Three planet pins in a small gear stage are fixed at the front only. A rear support is needed so that they don't bend as cantilevers.

Datum: the gear axis, and the planets' rear faces at z = 0, with z toward the front.
- Pins: 2.99 mm, on a 9 mm radius at 0°, 120° and 240°, ending at z = −1.2; they must not slide out rearward, yet must be removable
- Planet bearings: 3 × 10 × 4, inner ring 5.2 mm across
- Planets: 14.8 mm across the teeth
- The carrier's rear face is at z = 4.4; its M2 screws come from the front at radius 12, at 60°, 180° and 300°, with their tips at z = 1
- The sun, 4.4 mm across, passes through the centre
- A fixed floor lies at z = −2.2
- The ring gear, 31.6 mm inside its teeth, must pass over the plate
- Load: 67 N at each pin's end
- 300 a year

Half of each planet's load comes to this plate, and a seat that holds 1.2 mm of the pin takes it at 67 / (3 × 1.2) = 19 MPa. That allows a disc only 1.4 mm thick, which fits above the fixed floor with 0.4 mm to spare. At 30 mm across it passes through the ring gear.

The three posts are part of the plate, so their height and the pin seats come from one milling set-up in 7075. They are 5 mm thick and clear the planets' teeth by 0.9 mm. An M2 thread runs through each and holds 3.4 mm of screw.

The pin seats are 3.02 mm, a sliding fit, held to a position of 0.02 mm because all three pins enter together. A 0.5 mm floor shuts the pins in, and a 2 mm hole through it lets a drift push them out. Bosses 0.4 mm high touch only the bearings' inner rings.

CAD program (CadQuery, mm):

```python
"""Carrier plate. Closes the cage, so that each planet pin is held at both ends.
The planets' rear faces, z = 0 in the brief, lie at z = 29.9 here"""

import math
import cadquery as cq

SLIP = 0.03  # play of the pins in their seats
MODULE = 0.3
SUN_TEETH = 12
PLANET_TEETH = 48
PLANET_R, PLANET_ANGLES = MODULE * (SUN_TEETH + PLANET_TEETH) / 2, (0, 120, 240)
PLANET_BEARING = (3, 10, 4)  # 623: bore, outside, width
PLANET_Z = 29.9
PLANET_TOP = PLANET_Z + PLANET_BEARING[2]
PIN_D, PIN_L, PIN_Z, PIN_END_PLAY, DRIFT_HOLE_D = 2.99, 17.8, 28.7, 0.1, 2  # a DIN 5402-3 needle roller slides into the 623's bore
PIN_SEATS = (PIN_Z - PIN_END_PLAY, PIN_Z + PIN_L + PIN_END_PLAY)  # where the pins' room ends, rear and front; the rear one is the floor of this plate's seats, the front one isn't used here
THRUST_BOSS_D, THRUST_BOSS_H = 5, 0.4
CARRIER_Z = PLANET_TOP + THRUST_BOSS_H
CAGE_D, CAGE_Z, CAGE_HOLE_D = 30, 28.1, 8
POST_D = 5
POST_R = 12
POST_ANGLES = (60, 180, 300)


def polar(r, angle):
    return (r * math.cos(math.radians(angle)), r * math.sin(math.radians(angle)))


def level(z):
    return cq.Workplane("XY", origin=(0, 0, z))


PIN_AT = [polar(PLANET_R, a) for a in PLANET_ANGLES]
POST_AT = [polar(POST_R, a) for a in POST_ANGLES]

plate = (
    level(CAGE_Z)
    .circle(CAGE_D / 2)
    .circle(CAGE_HOLE_D / 2)
    .extrude(PLANET_Z - THRUST_BOSS_H - CAGE_Z)
)
plate = plate.union(
    level(CAGE_Z).pushPoints(PIN_AT).circle(THRUST_BOSS_D / 2).extrude(PLANET_Z - CAGE_Z)
)
plate = plate.union(
    level(CAGE_Z).pushPoints(POST_AT).circle(POST_D / 2).extrude(CARRIER_Z - CAGE_Z)
)
plate = (
    plate.copyWorkplane(level(CARRIER_Z))
    .pushPoints(POST_AT)
    .hole(2)  # M2
    .copyWorkplane(level(PLANET_Z))
    .pushPoints(PIN_AT)
    .cboreHole(DRIFT_HOLE_D, PIN_D + SLIP, PLANET_Z - PIN_SEATS[0])
)

result = plate
```
